In a clockwork toy this part turns with the winding arbor, slips over the loose main wheel while the key is wound, and drives the wheel when the spring runs. The arbor offers a 4.0 mm seat of soft steel that starts 0.3 mm above the wheel's face; the wheel has six blind pockets, 0.9 mm deep and 3.6 mm wide, each with its driving wall at a mean radius of 6.5 mm and 3.8 mm of length behind it. The spring gives 93 N mm and a key forced backward 340 N mm, a neighbouring pinion limits the radius to 11.1 mm, another gear passes 1.4 mm above the wheel's face, and 200,000 are needed a year.

One piece must be both spring and pawl in 1.4 mm of height. I stamp it from 0.3 mm spring steel.

Two fingers, 3 mm wide, lie opposite each other at 6.5 mm radius and are bent down by 9°. Their tips drop 0.85 mm, so they enter the pockets by 0.55 mm and stay 0.35 mm off the floor. One way they ride up and slip; the other way their ends push on the pocket walls. Each carries 93/13 = 7 N from the spring and 340/13 = 26 N from a forced key.

The strip beside each finger's root twists at every click. The 1.5 mm slot there ends in a full round, so that no sharp corner starts a crack.

Six notches round the 4 mm hole take the arbor's metal when it is riveted over, and stop the plate turning on its seat. Two 2 mm holes guide the strip in the die. Rounded outer corners keep it within 10.5 mm radius.

The model, in CadQuery:

```python
"""Click plate. z = 0 is its underside, 0.3 mm above the main wheel's face; the fingers dip toward the wheel, to -z."""

from math import cos, radians, sin
import cadquery as cq

CLICK_SEAT_D, CLICK_KEYS, CLICK_KEY_W, CLICK_KEY_H = 4, 6, 0.8, 0.3  # notches in the click plate, into which its seat is riveted
CLICK_T = 0.3
CLICK_R = 6.5
CLICK_W = 3
CLICK_L = 5.5
CLICK_DIP = 9
CLICK_SLOT = 1.5  # between each finger and the click plate's middle
CLICK_PILOT_D = 2


def click_flat():
    side, reach, top = CLICK_R - CLICK_W / 2 - CLICK_SLOT, CLICK_R + CLICK_W / 2, CLICK_L + 2.5
    mid, crown = side + CLICK_SLOT / 2, CLICK_L + CLICK_SLOT / 2
    return (
        cq.Workplane("XY")
        .moveTo(side, CLICK_L)
        .threePointArc((mid, crown), (side + CLICK_SLOT, CLICK_L))  # each slot ends in a full round at the finger's root
        .lineTo(reach, CLICK_L)
        .lineTo(reach, top)
        .lineTo(-side, top)
        .lineTo(-side, -CLICK_L)
        .threePointArc((-mid, -crown), (-side - CLICK_SLOT, -CLICK_L))
        .lineTo(-reach, -CLICK_L)
        .lineTo(-reach, -top)
        .lineTo(side, -top)
        .close()
        .extrude(CLICK_T)
        .edges("|Z and (>Y or <Y)")
        .fillet(2)
        .cut(cq.Workplane("XY").circle((CLICK_SEAT_D + 0.05) / 2).extrude(CLICK_T))
        .cut(click_keys())
        .cut(
            cq.Workplane("XY")
            .pushPoints([(0, CLICK_L - 1), (0, 1 - CLICK_L)])  # for the die's pilots
            .circle(CLICK_PILOT_D / 2)
            .extrude(CLICK_T)
        )
    )


def click_keys():
    return (
        cq.Workplane("XY")
        .polarArray(CLICK_SEAT_D / 2, 0, 360, CLICK_KEYS)
        .rect(2 * CLICK_KEY_H, CLICK_KEY_W)
        .extrude(CLICK_T)
    )


def click_finger():
    """A finger toward +y, its bend starting at the origin."""
    bend = 4 * CLICK_T
    length = (CLICK_L - (bend + CLICK_T) * sin(radians(CLICK_DIP))) / cos(radians(CLICK_DIP))

    def point(radius, angle, along=0):
        """The (y, z) at an angle round the bend, and then along its tangent."""
        a = radians(angle)
        return radius * sin(a) + along * cos(a), radius * cos(a) - along * sin(a) - bend

    inner, outer = bend, bend + CLICK_T
    return (
        cq.Workplane("YZ")
        .moveTo(0, 0)
        .lineTo(0, CLICK_T)
        .threePointArc(point(outer, CLICK_DIP / 2), point(outer, CLICK_DIP))
        .lineTo(*point(outer, CLICK_DIP, length))
        .lineTo(*point(inner, CLICK_DIP, length))
        .lineTo(*point(inner, CLICK_DIP))
        .threePointArc(point(inner, CLICK_DIP / 2), (0, 0))
        .close()
        .extrude(CLICK_W / 2, both=True)
        .faces(">Y")
        .edges("not |X")
        .fillet(0.3)
    )


finger = click_finger().translate((-CLICK_R, -CLICK_L, 0))
result = click_flat().union(finger).union(finger.rotate((0, 0, 0), (0, 0, 1), 180))
```
